- Through the open windows of a toy truck's cab a child should see a bench and a dashboard, in another colour than the cab.
- Datum: x from the centre line, y forward from the rear axle, z from the floor.
- Below: the chassis top at z = 33, with two pegs at (±8, 52), 2.7 mm across and 4 mm high.
- Front tyres under the cab: 40 mm across, axle at y = 57.5, z = 20, from x = ±17 outward.
- Room in the cab: x = ±19.4 at z = 61; the back wall is at y = 37.2, the windscreen's foot at y = 74, z = 54.
- A screw post 6.6 mm across stands at (0, 74.5) through the full height.
- The cab comes down over it. A rib at x = −17 ends at z = 61.3 over y = 40 to 45, and a sill at z = 54.8 ahead of y = 71.9.
- The side windows' sills are at z = 55.5, the windscreen's at z = 57.
- Load: a child's finger.

Pegs below and the cab's rib and sill above already trap this piece, so it needs no fastening. It is one ABS shell with 1.4 mm walls, moulded between two plates and parted on its rim; being grey, it needs no paint.

Bench and dashboard are one stepped surface. The backrest ends at z = 61, well above the window sills and 0.3 mm under the cab's rib. The dashboard stays about 0.25 mm under the sill, so the insert can't rattle far.

The shell is 37 mm wide and reaches over the tyres. Its rim is therefore at z = 43, 3 mm above them. Only two legs go down to the chassis. They are 5.4 mm across, with 3.0 mm holes over the pegs.

A notch, 7.8 mm wide, passes round the screw post. The steering wheel is a hollow 7 mm stud, cored from above and below so that it doesn't sink.

CAD program (CadQuery, mm):

```python
"""Seat insert. Bench and dashboard behind the windows; its legs stand over the chassis cover's pegs, and the cab holds it down."""

import math
import cadquery as cq

WALL = 1.4
DRAFT, CORE_DRAFT = 1, 0.6  # on walls; on pins, bores and ribs
LAP = 1  # how far a feature reaches into the one that it grows from
FAR = 70  # reach of a cut that goes right through
PLAY = 0.3
POST_D = 6.6
NOSE_POSTS = [(0, 74.5)]
CHASSIS_TOP = 33
SEAT_PEGS = [(-8, 52), (8, 52)]
PEG_D = 2.7
NOSE = 85
GLASS_FOOT = 54
SEAT_HALF, SEAT_FOOT, SEAT_TOP, SEAT_LEG_D = 18.5, 43, 61, 5.4
SEAT_SIDE = [(39, 36), (74, 36), (73.5, 55, 1.8), (67, 53.5, 1.8), (66, 50.5, 0.5), (63.5, 50, 1.8), (63, 45.5, 0.5), (58, 45.5, 0.5), (57, 50.5, 2), (47.5, 50, 1.5), (45, SEAT_TOP, 2), (39.5, SEAT_TOP, 2)]
STEERING_AT, STEERING_D, STEERING_FOOT, STEERING_TOP = (-8, 68), 7, 49, 56


def tan(degrees):
    return math.tan(math.radians(degrees))


def outline(corners, inset=0):
    """A sketch through corners (u, v) or (u, v, radius)."""
    wire = cq.Wire.makePolygon([cq.Vector(*corner[:2]) for corner in corners], close=True)
    for u, v, *radius in corners:
        if radius:
            vertex = min(wire.Vertices(), key=lambda p: (p.Center() - cq.Vector(u, v)).Length)
            wire = wire.fillet2D(radius[0], [vertex])
    if inset:
        wire = wire.offset2D(-inset, "intersection")[0]
    return cq.Sketch().face(wire)


def rod(x, y, z0, z1, d, draft=0, lead_in=0):
    """An upright round pin or hole, d across at z0."""
    tip = d / 2 - abs(z1 - z0) * tan(draft)
    nose = [(tip, z1 - lead_in), (tip - lead_in, z1)] if lead_in else [(tip, z1)]
    return (
        cq.Workplane("XZ", origin=(x, y, 0))
        .polyline([(0, z0), (d / 2, z0), *nose, (0, z1)])
        .close()
        .revolve(360, (0, 0, 0), (0, 1, 0))
    )


def seat_body(inset=0):
    """The side profile above the foot, between flanks that lean together upward."""
    foot, high = SEAT_HALF - inset, SEAT_TOP + LAP
    top = foot - (high - SEAT_FOOT) * tan(DRAFT)
    flanks = (
        cq.Workplane("XZ")
        .polyline([(-foot, SEAT_FOOT), (foot, SEAT_FOOT), (top, high), (-top, high)])
        .close()
        .extrude(2 * FAR, both=True)
    )
    return (
        cq.Workplane("YZ")
        .placeSketch(outline(SEAT_SIDE, inset))
        .extrude(SEAT_HALF + LAP, both=True)
        .intersect(flanks)
    )


def post_notch():
    """The dashboard's way round the cab's front post."""
    half = POST_D / 2 + 0.6
    rear, top = NOSE_POSTS[0][1] - half, GLASS_FOOT + 2
    return (
        cq.Workplane("XY")
        .placeSketch(outline([(-half, rear, 2), (half, rear, 2), (half, NOSE), (-half, NOSE)]))
        .extrude(top - SEAT_FOOT, taper=DRAFT)
        .mirror("XY")
        .translate((0, 0, top))
    )


x, y = STEERING_AT
seat = (
    seat_body()
    .union(rod(x, y, STEERING_FOOT, STEERING_TOP, STEERING_D, DRAFT, 0.4))
    .cut(rod(x, y, STEERING_TOP, STEERING_TOP - 1, STEERING_D - 2 * WALL, 3))
    .cut(seat_body(WALL))
    .cut(rod(x, y, STEERING_FOOT - LAP, STEERING_TOP - 1 - WALL, STEERING_D - 2 * WALL, DRAFT))
    .cut(post_notch())
)
for x, y in SEAT_PEGS:
    seat = seat.union(rod(x, y, CHASSIS_TOP, STEERING_FOOT + 0.5, SEAT_LEG_D, -CORE_DRAFT))
    seat = seat.cut(rod(x, y, CHASSIS_TOP, STEERING_FOOT - 0.5, PEG_D + PLAY, CORE_DRAFT))

result = seat
```
